- One layer of a stepper motor's stator, in a stack 31 mm long. Datum: shaft axis.
- Rotor inside: 25.88 mm diameter, 50 teeth 0.68 mm wide, with a gap of 0.06 mm a side. Two phases must move it by 1.8° a step with little cogging.
- Eight coils, equally spaced, wound in place by a needle: 30 turns of 0.4 mm wire each, in bundles 2.7 mm thick and 2.2 mm deep, with 1.3 mm of insulation to the steel.
- Four M3 screws pass through at ±15.5 mm in both directions.
- Outside at most 42 mm square.
- The sheets must hold together as a stack before the end caps clamp them.
- The whole stack bears 45 N of tangential pull at the bore.
- The field alternates at up to 830 Hz.
- 3,050,000 a year.

An alternating field calls for thin, insulated steel, and three million pieces call for a progressive die. The sheet is 0.5 mm coated M400-50A.

Eight poles stand 45° apart, which is 6.25 rotor pitches, so each is a quarter pitch on from the last. Each has six teeth at 6.9° against the rotor's 7.2°. This spreads them so that the main cogging at every 1.8° step cancels. The openings between the pole shoes are 1.7 mm wide, for the needle.

The necks are 3.8 mm wide. Their flux splits two ways at the yoke, so 2 mm of yoke carries it. The 3.4 mm screw holes lie behind the diagonal poles, in the corners, where there is steel to spare.

Eight half-sheared pegs, 1.5 mm across and 0.25 mm high, press into the next sheet with 0.02 mm of grip. They too sit toward the corners, clear of the slots. The bore is honed once the sheets are stacked.

The part in build123d (millimetres):

```python
"""Stator sheet."""

import math
from build123d import *

HOLE_PITCH = 31  # NEMA 17: four M3 on a 31 square
CLEAR_D = 3.4
SHEET_T = 0.5
STACK_W = 42
STACK_CORNER_D = 50
STACK_BLEND_R = 5
BORE_D = 26
POLES = 8
POLE_TEETH = 6
STATOR_PITCH = 6.9  # degrees from tooth to tooth
TOOTH_W = 0.68
GROOVE_DEPTH = 0.6
GROOVE_FLOOR_W = 0.55
NECK_W = 3.8
SHOE_X = 14.6  # where the neck meets the shoe
SHOE_TIP_R = 14.2
YOKE_X = 19
SLOT_R = 0.25
POLE_ANGLE = 360 / POLES
SHOE_ANGLE = (POLE_TEETH - 1) * STATOR_PITCH / 2 + math.degrees(TOOTH_W / BORE_D)
PEG_D = 1.5
PEG_H = 0.25
PEG_GRIP = 0.02
STATOR_PEG = (18.6, 11.6)
ON_FLOOR = (Align.CENTER, Align.CENTER, Align.MIN)
SCREW_PLACES = [(x * HOLE_PITCH / 2, y * HOLE_PITCH / 2) for x in (1, -1) for y in (1, -1)]
STATOR_PEG_PLACES = [(i * x, j * y) for x, y in (STATOR_PEG, STATOR_PEG[::-1]) for i in (1, -1) for j in (1, -1)]


def polar(r, angle):
    return r * math.cos(math.radians(angle)), r * math.sin(math.radians(angle))


def slope(angle):
    return math.tan(math.radians(angle))


def stator_outline():
    with BuildSketch() as outline:
        Rectangle(STACK_W, STACK_W)
        Circle(STACK_CORNER_D / 2, mode=Mode.INTERSECT)
        fillet(outline.vertices(), STACK_BLEND_R)
    return outline.sketch


def across_slot(points):
    """Points beside the first pole, mirrored to the next pole and in reverse order."""
    return [polar(math.hypot(x, y), POLE_ANGLE - math.degrees(math.atan2(y, x))) for x, y in reversed(points)]


def slot_side(inset, gap):
    """One side of a winding slot, inset from the steel: shoe (from gap beside the slot's middle), neck and yoke."""
    neck, tip = Vector(SHOE_X, NECK_W / 2), Vector(*polar(SHOE_TIP_R, SHOE_ANGLE))
    along = (tip - neck).normalized()
    start = neck + Vector(along.Y, -along.X) * inset
    corner = start + along * ((NECK_W / 2 + inset - start.Y) / along.Y)
    aside = Vector(*polar(1, POLE_ANGLE / 2 - 90))
    lip = start + along * ((gap - start.dot(aside)) / along.dot(aside))
    yoke = YOKE_X - inset
    return [(lip.X, lip.Y), (corner.X, corner.Y), (yoke, corner.Y), (yoke, yoke * slope(POLE_ANGLE / 2))]


def stator_slot():
    side = [polar(BORE_D / 2 - 1, SHOE_ANGLE), polar(SHOE_TIP_R, SHOE_ANGLE), *slot_side(0, 0)[1:]]
    with BuildSketch() as slot:
        Polygon(*side, *across_slot(side[:-1]), align=None)
        fillet([v for v in slot.vertices() if math.hypot(v.X, v.Y) > SHOE_X], SLOT_R)
    return slot.sketch


def tooth_groove(r, pitch, way):
    """The gap between two teeth at radius r, cut outward (way 1) or inward (way -1)."""
    mouth = (math.radians(pitch) * r - TOOTH_W) / 2
    spread = mouth + (mouth - GROOVE_FLOOR_W / 2) / 2
    floor, clear = r + way * GROOVE_DEPTH, r - way * GROOVE_DEPTH / 2
    with BuildSketch() as groove:
        Polygon(*[(clear, -spread), (floor, -GROOVE_FLOOR_W / 2), (floor, GROOVE_FLOOR_W / 2), (clear, spread)][::way], align=None)
    return groove.sketch


def stator_bore(d=BORE_D):
    groove = tooth_groove(BORE_D / 2, STATOR_PITCH, 1)
    with BuildSketch() as bore:
        Circle(d / 2)
        with Locations(*[Rot(0, 0, pole * POLE_ANGLE + (k + 1 - POLE_TEETH / 2) * STATOR_PITCH) for pole in range(POLES) for k in range(POLE_TEETH - 1)]):
            add(groove)
    return bore.sketch


def stator_face():
    with BuildSketch() as face:
        add(stator_outline())
        add(stator_bore(), mode=Mode.SUBTRACT)
        with PolarLocations(0, POLES):
            add(stator_slot(), mode=Mode.SUBTRACT)
        with Locations(*SCREW_PLACES):
            Circle(CLEAR_D / 2, mode=Mode.SUBTRACT)
    return face.sketch


face = stator_face()
pegs = STATOR_PEG_PLACES
pierced = False

with BuildPart() as sheet:
    extrude(face, amount=SHEET_T, dir=(0, 0, 1))
    with Locations(*pegs):
        Cylinder((PEG_D - PEG_GRIP) / 2, SHEET_T if pierced else PEG_H, align=ON_FLOOR, mode=Mode.SUBTRACT)
    if not pierced:
        with Locations(*[(x, y, SHEET_T) for x, y in pegs]):
            Cylinder(PEG_D / 2, PEG_H, align=ON_FLOOR)

result = sheet.part
```
